- Guards the cam under a wall-hung lubrication pump from fingers, coolant splash and chips. We build 10,000 pumps a year, with one cover each.
- Datum: the flat seat on the tank's lower end and the axis of the round flange bolted to it.
- Flange: 57.3 mm across at the seat, narrowing to 56.6 mm over its 7 mm thickness. Its screw heads reach 28 mm from the axis and 12 mm from the seat.
- Inside, two cheeks reach 26.1 mm from the axis and 27 mm from the seat; the cam's nose reaches 30.3 mm from the seat.
- A post ends 37.3 mm from the seat, 11.5 mm to one side of the axis, with an M3 thread.
- The lever's shank, 16 mm square, comes out at the front. It pivots 19 mm from the seat and 13 mm forward, and swings from 12.5° toward the tank to 37° away from it.
- The cover goes on after the cam, over the shank. It carries no working load.

A thin round cup with no working load suits deep drawing. DC01 sheet, 1.21 mm thick, is drawn twice, trimmed, pierced and plated against splash.

The cup is 60 mm outside, which leaves 0.26 mm a side round the tapering flange where the two come closest, so the flange centres it. A slight flare at the rim helps it over. The rim stays 0.5 mm off the seat, so the screw pulls the floor firmly onto the post. Because that screw sits 11.5 mm off the axis, it also keeps the cup from turning against the lever.

The slot is 18 mm wide, 1 mm clear on each side of the shank, and runs from 6 to 35.5 mm below the seat, about 1 mm past the shank at both ends of its swing. It is cut after drawing, which would otherwise distort it. A closed band between slot and seat holds the rim together.

Beside the shank the slot opens up to 16 mm, enough for a fingertip, and the swinging shank then closes it to about 1 mm and can crush the finger. So the bare cup does not keep fingers out, nor splash and chips. A bellows of nitrile rubber, a piece of its own, therefore closes the slot. Its designer is asked for a flange 3 mm wide all round the 18 by 29.5 mm opening, shaped to the cup, and a neck tight on the last 5 mm of the 16 mm shank, past the pins that hold the lever's rod. Between the two it must unfold to 34 mm and fold up to 14 mm for the whole swing, with folds at most 4 mm deep to clear the tank.

The cup has just over 3 mm of smooth wall for the flange at each end of the slot, and more at the sides. The bellows slides on over the lever's rod before the grip is fitted, and its flange is glued to the degreased cup with an adhesive that withstands oil and coolant.

One weakness remains: the folds must be too stiff for a fingertip to push into the closing gap, which is still to be tried on a sample. Until then the cover is not proven against fingers. The model below is the cup alone, without the bellows.

The part in OpenSCAD (millimetres):

```openscad
// Head cover, drawn floor up: Z = 0 is the tank's seat, Z runs down from it on the hung pump, and Y points to the front.

$fn = 180;

M3_CLEAR = 3.4;

// 18 gauge sheet
CUP_D = 60;
CUP_T = 1.21;
CUP_L = 38.5;
CUP_SIDE_L = 27;
CUP_END_D = 33;
CUP_R = 4;

CUP_GAP = 0.5;
CUP_FLARE_L = 1.5;
CUP_FLARE = 25;

// The slot is closed by a rubber bellows, a separate piece glued on round it.
CUP_SLOT_W = 18;
CUP_SLOT_Z = [6, 35.5];
CUP_SLOT_R = 1.5;

POST_AT = 11.5;
CUP_SCREW = [POST_AT, 0, CUP_L];

// The section within the head cover's outer skin, running past the axis and the rim.
module cup_form() {
    offset(r = CUP_R) offset(r = -2 * CUP_R) offset(delta = CUP_R)
        polygon([
            [-CUP_D, -CUP_D],
            [CUP_D / 2 + (CUP_D + CUP_FLARE_L) * tan(CUP_FLARE), -CUP_D],
            [CUP_D / 2, CUP_FLARE_L],
            [CUP_D / 2, CUP_SIDE_L],
            [CUP_END_D / 2, CUP_L],
            [-CUP_D, CUP_L]
        ]);
}

// The sheet from the axis out, cut off at the rim.
module cup_section() {
    intersection() {
        difference() {
            cup_form();
            offset(delta = -CUP_T) cup_form();
        }
        translate([0, CUP_GAP]) square(CUP_D);
    }
}

module cup_slot() {
    rotate([90, 0, 0])
        translate([0, 0, -CUP_D])
            linear_extrude(height = CUP_D)
                offset(r = CUP_SLOT_R) offset(delta = -CUP_SLOT_R)
                    translate([-CUP_SLOT_W / 2, CUP_SLOT_Z[0]])
                        square([CUP_SLOT_W, CUP_SLOT_Z[1] - CUP_SLOT_Z[0]]);
}

module cup() {
    difference() {
        rotate_extrude() cup_section();
        cup_slot();
        translate(CUP_SCREW)
            cylinder(d = M3_CLEAR, h = 4 * CUP_T, center = true);
    }
}

cup();
```
